- One of two tracks that carry and drive a 0.4 kg indoor robot; 200,000 a year.
- Origin: the sprocket's axis in the track's middle plane, x forward, z up.
- Sprocket: drum 20.8 mm across. It has 12 teeth on each of two flanges, 6.0 to 7.2 mm either side of the middle. Teeth are 1.6 mm thick at 10.6 mm radius, 0.6 mm at the 11.9 mm tip.
- Idler: same drum and teeth, at x = 147, fixed.
- Four road wheels, 21 mm across, on sprung arms, at x = 20.75, 55.25, 89.75 and 124.25, z = -17.4 when fully down. From there each can rise 7 mm on its own, moving up to 0.8 mm forward. At rest the fitted track holds the first and the last 2.6 mm up, their arms lifted 10°.
- All wheels have a central groove 3.8 mm wide and at least 5 mm deep.
- Suspension arms stand 9.2 mm inboard of the middle plane.
- Pull: 1.9 N in normal driving, 8.9 N when the motor stalls.
- No separate tensioner. It must stay on while the robot turns on the spot, and grip smooth floors and rugs.

Without a tensioner the band itself has to take up the change in path. Measured at the band's middle, the path is 375.5 mm with the road wheels down and 368 mm with all of them up. An endless loop of natural rubber moulded 367.5 mm long is stretched 2.2% at most and is still just taut at the other end.

The band is 11 mm wide and 1.2 mm thick, with slots across it at each of 66 links so that it bends easily. Bars on both edges, 3.6 mm long at a 5.6 mm pitch, leave gaps of about 2 mm for the sprocket's teeth, which are 1.6 mm thick there.

Guide horns 2.4 mm high run in the wheels' grooves with 0.3 mm a side. The band's edge is 0.5 mm from the flanges, so the horns touch first and keep the band off the teeth. Two rows of pads, 0.9 mm high, give the grip.

CAD program (FreeCAD, mm):

```python
"""Track. One endless moulding that looks like links; the sprocket's teeth enter between the shackles.

Here the origin is on the ground below the middle of the road wheels, x toward the tail, z up: the sprocket's axis is at x = 72.5, z = 30.
The band is drawn as moulded, 0.8 mm inside the wheels, with the two end arms lifted 10 degrees."""

import FreeCAD as App
import Part
from FreeCAD import Vector
from math import acos, atan2, cos, degrees, dist, radians, sin, tan

SIDES = {"right": 1, "left": -1}
STATIONS, STATION_PITCH, WHEEL_Z = 4, 34.5, 12.6
WHEELS_X = [(k - (STATIONS - 1) / 2) * STATION_PITCH for k in range(STATIONS)]
SPROCKET, IDLER = (72.5, 30), (-74.5, 30)
WHEEL_R = 10.5
GROOVE_W = 3.8
ARM_L = 15.5
ARM_DROOP = 18.5
PIVOTS = [(x + ARM_L * cos(radians(ARM_DROOP)), WHEEL_Z + ARM_L * sin(radians(ARM_DROOP))) for x in WHEELS_X]
LIFTS = [10, 0, 0, 10]
WHEELS = [(x - ARM_L * cos(radians(ARM_DROOP - lift)), z - ARM_L * sin(radians(ARM_DROOP - lift))) for (x, z), lift in zip(PIVOTS, LIFTS)]
DRUM_R = 10.4
FLANGE_Z = 7.2
LINKS, BAND_T, BAND_Y = 66, 1.2, 5.5
TRACK_TIGHT = 0.8
TREAD_L, TREAD_W, TREAD_H, TREAD_Y = 3.8, 4.7, 0.9, 3.05
SHACKLE_L, SHACKLE_T, SHACKLE_Y, PIN_END_Y, PIN_END_D = 3.6, 1.2, FLANGE_Z, 8.1, 1
HINGE_SLOT, HINGE_SLOT_Y, MIDDLE_SLOT = (1.3, 3), 3.2, (2.4, 1)
HORN, HORN_H = (2.4, GROOVE_W - 0.4), 2.4


def lean(length, draft):
    return length * tan(radians(draft))


def polar(r, angle, about=(0, 0)):
    return about[0] + r * cos(radians(angle)), about[1] + r * sin(radians(angle))


def pad(xs, ys, z0, z1, draft):
    """A rectangular rib or pocket that narrows from z0 to z1."""
    ends = []
    for z, less in ((z0, 0), (z1, lean(abs(z1 - z0), draft))):
        xa, xb = xs[0] + less, xs[1] - less
        ya, yb = ys[0] + less, ys[1] - less
        ends.append(Part.makePolygon([Vector(xa, ya, z), Vector(xb, ya, z), Vector(xb, yb, z), Vector(xa, yb, z), Vector(xa, ya, z)]))
    return Part.makeLoft(ends, True, True)


def around(middle, size):
    return middle - size / 2, middle + size / 2


def slot(size, y):
    """A cutter that passes right through the band."""
    height = 2.4 * BAND_T
    return Part.makeBox(size[0], size[1], height, Vector(-size[0] / 2, y - size[1] / 2, -height / 2))


END_R, ROAD_R = DRUM_R - TRACK_TIGHT, WHEEL_R - TRACK_TIGHT
LOOP = [(*SPROCKET, END_R), (*IDLER, END_R), *[(*at, ROAD_R) for at in WHEELS]]
RUNS = [(degrees(atan2(b[1] - a[1], b[0] - a[0]) - acos((a[2] - b[2]) / dist(a[:2], b[:2])))) % 360 for a, b in zip(LOOP, LOOP[1:] + LOOP[:1])]


def track_pieces():
    """Arcs and runs in turn, as (length in the band's middle, an arc's centre or a run's start, outward angle, radius or 0)."""
    for k, (x, z, r) in enumerate(LOOP):
        nx, nz, nr = LOOP[(k + 1) % len(LOOP)]
        yield radians((RUNS[k] - RUNS[k - 1]) % 360) * (r + BAND_T / 2), (x, z), RUNS[k - 1], r
        yield dist(polar(r, RUNS[k], (x, z)), polar(nr, RUNS[k], (nx, nz))), polar(r, RUNS[k], (x, z)), RUNS[k], 0


LINK_PITCH = sum(p[0] for p in track_pieces()) / LINKS


def on_track(links):
    """So many links along the loop: the point on the inner face, and the outward angle."""
    s = links * LINK_PITCH
    for length, start, angle, r in track_pieces():
        if s <= length and r:
            angle += degrees(s / (r + BAND_T / 2))
            return polar(r, angle, start), angle
        if s <= length:
            return polar(s, angle + 90, start), angle
        s -= length


def track_frames(shift):
    """A frame at each link: x along the track, y across it, z outward."""
    places = [on_track(k + shift) for k in range(LINKS)]
    return [App.Placement(Vector(x, 0, z), App.Rotation(Vector(0, 1, 0), 90 - a)) for (x, z), a in places]


def at_links(shapes, shift):
    """Copies of the shapes at every link."""
    return [shape.transformed(frame.toMatrix()) for frame in track_frames(shift) for shape in shapes]


def loop_face(out):
    """The outline that lies so far outside the track's inner face, at the band's left edge."""
    edges = []
    for k, (x, z, r) in enumerate(LOOP):
        nx, nz, nr = LOOP[(k + 1) % len(LOOP)]
        middle = RUNS[k - 1] + (RUNS[k] - RUNS[k - 1]) % 360 / 2
        points = [polar(r + out, a, (x, z)) for a in (RUNS[k - 1], middle, RUNS[k])]
        points.append(polar(nr + out, RUNS[k], (nx, nz)))
        a, b, c, d = [Vector(px, -BAND_Y, pz) for px, pz in points]
        edges += [Part.Arc(a, b, c).toShape(), Part.LineSegment(c, d).toShape()]
    return Part.Face(Part.Wire(edges))


def shackle_face(y, z):
    """A slot-shaped outline across the track, with its middle at this y and z."""
    r = SHACKLE_T / 2
    x0, x1 = around(0, SHACKLE_L - SHACKLE_T)
    a, b = Vector(x0, y, z - r), Vector(x1, y, z - r)
    c, d = Vector(x1, y, z + r), Vector(x0, y, z + r)
    return Part.Face(Part.Wire([
        Part.LineSegment(a, b).toShape(),
        Part.Arc(b, Vector(x1 + r, y, z), c).toShape(),
        Part.LineSegment(c, d).toShape(),
        Part.Arc(d, Vector(x0 - r, y, z), a).toShape(),
    ]))


middle = 0.2 + SHACKLE_T / 2
treads = [pad(around(0, TREAD_L), around(side * TREAD_Y, TREAD_W), BAND_T / 2, BAND_T + TREAD_H, 5) for side in SIDES.values()]

hinge = []
for side in SIDES.values():
    shackle = shackle_face(side * (BAND_Y - 0.05), middle).extrude(Vector(0, side * (SHACKLE_Y - BAND_Y + 0.05), 0))
    for x in around(0, SHACKLE_L - SHACKLE_T):
        pin = Part.makeCylinder(PIN_END_D / 2, PIN_END_Y - SHACKLE_Y, Vector(x, side * SHACKLE_Y, middle), Vector(0, side, 0))
        shackle = shackle.fuse(pin)
    hinge.append(shackle)
hinge.append(pad(around(0, HORN[0]), around(0, HORN[1]), BAND_T / 2, -HORN_H, 9))

slots = [slot(HINGE_SLOT, side * HINGE_SLOT_Y) for side in SIDES.values()]

across = Vector(0, 2 * BAND_Y, 0)
track = loop_face(BAND_T).extrude(across).cut(loop_face(0).extrude(across))
track = track.cut(at_links(slots, 0))
track = track.multiFuse(at_links(hinge, 0)).removeSplitter()
track = track.cut(at_links([slot(MIDDLE_SLOT, 0)], 0.5))
track = track.multiFuse(at_links(treads, 0.5)).removeSplitter()

result = track
Part.show(result)
```
